- Half of a depth wheel on a potato digger. Two alike, back to back, clamp a tyre between them and carry it on a hub.
- Datum: the wheel's middle plane, where the two halves meet, and its axis.
- Hub: a knurled 58 mm seat for a press fit, with a shoulder 24 mm from the datum.
- Tyre: semi-pneumatic, 420 x 75 mm. Its bead needs a flank from radius 146 to 152 mm, then a seat that widens to 35 mm from the datum at radius 166 mm.
- The halves are joined by M8 bolts inside the tyre.
- Fork legs stand 47 mm from the datum.
- Load: 1.7 kN on the wheel, and side loads on slopes.
- Mud and wet; 4,000 a year.

At 4,000 a year a press tool pays, and one shape serves both halves. The disc is drawn from 1.5 mm DC01, a soft sheet that takes the depth, then trimmed, pierced and zinc plated.

From the hub's shoulder it slopes inwards to the middle plane at radius 118 mm. Two discs together make a hollow double cone, standing on shoulders 48 mm apart, which resists side loads far better than flat sheets would. Six shallow ribs, 2 mm high, stiffen the cone.

From radius 118 to 146 mm the disc is flat and meets its twin. Six 8.5 mm holes on a 264 mm circle clamp the pair there, close to the tyre. The rim then turns outwards along the bead and ends at radius 171 mm, 36.5 mm from the middle plane, which leaves about 10 mm to the fork. Holes are pierced after drawing, so that they stay round.

The part in CadQuery (millimetres):

```python
"""Wheel disc."""

from math import atan2, degrees, sqrt, tan
import cadquery as cq

DISC_THICK = 1.5
HUB_D = 58
DISC = [(0, 24), (42, 24), (118, 0), (146, 0), (152, 26), (160, 28), (166, 35), (171, 35)]  # radius and height, tyre side
DISC_FILLET, RIM_BOLTS, RIM_PCD, RIM_HOLE = 5, 6, 264, 8.5
RIB_FROM, RIB_TO, RIB_R, RIB_HEIGHT = 62, 104, 6, 2


def xy(point):
    return point.x, point.y


def heading(vector):
    return degrees(atan2(vector.y, vector.x))


def normal(vector):
    return cq.Vector(-vector.y, vector.x).normalized()


def disc_line(lift):
    """Corners and corner radii of the disc's section, so far out from its tyre side."""
    points = [cq.Vector(*point) for point in DISC]
    normals = [normal(b - a) for a, b in zip(points, points[1:])]
    pairs = list(zip(normals[:1] + normals, normals + normals[-1:]))
    corners = [point + (a + b) * (lift / (1 + a.dot(b))) for point, (a, b) in zip(points, pairs)]
    return corners, [DISC_FILLET + (DISC_THICK / 2 - lift) * (1 if a.cross(b).z > 0 else -1) for a, b in pairs[1:-1]]


def disc_form(lift):
    """All that lies under one face of the disc, with the six ribs."""
    corners, radii = disc_line(lift)
    rim = corners[-1]
    section = cq.Workplane("XZ").moveTo(*xy(corners[0]))
    for before, corner, after, radius in zip(corners, corners[1:], corners[2:], radii):
        back, ahead = (before - corner).normalized(), (after - corner).normalized()
        trim = radius / tan(back.getAngle(ahead) / 2)
        section = section.lineTo(*xy(corner + back * trim)).tangentArcPoint(xy(corner + ahead * trim), relative=False)
    form = (
        section.lineTo(*xy(rim))
        .lineTo(rim.x, -20)
        .lineTo(0, -20)
        .close()
        .revolve(360, (0, 0, 0), (0, 1, 0))
    )

    foot, crest = cq.Vector(*DISC[2]), cq.Vector(*DISC[1])
    slope = (foot - crest).normalized()
    start = crest + slope * ((RIB_FROM - crest.x) / slope.x) + normal(slope) * (RIB_HEIGHT - RIB_R)
    length, r = RIB_TO - RIB_FROM, RIB_R + lift
    mid = r * sqrt(0.5)
    rib = (
        cq.Workplane("XY")
        .moveTo(-r, 0)
        .threePointArc((-mid, -mid), (0, -r))
        .lineTo(length, -r)
        .threePointArc((length + mid, -mid), (length + r, 0))
        .close()
        .revolve(360, (0, 0, 0), (1, 0, 0))
        .rotate((0, 0, 0), (1, 0, 0), 60)
        .rotate((0, 0, 0), (0, 1, 0), -heading(slope))
        .translate((start.x, 0, start.y))
    )
    for i in range(RIM_BOLTS):
        form = form.union(rib.rotate((0, 0, 0), (0, 0, 1), 30 + i * 360 / RIM_BOLTS))
    return form


hub_hole = cq.Workplane("XY", origin=(0, 0, -10)).circle(HUB_D / 2).extrude(60)
rim_holes = (
    cq.Workplane("XY", origin=(0, 0, -10))
    .polarArray(RIM_PCD / 2, 0, 360, RIM_BOLTS)
    .circle(RIM_HOLE / 2)
    .extrude(60)
)

result = disc_form(DISC_THICK).cut(disc_form(0)).cut(hub_hole).cut(rim_holes)
```
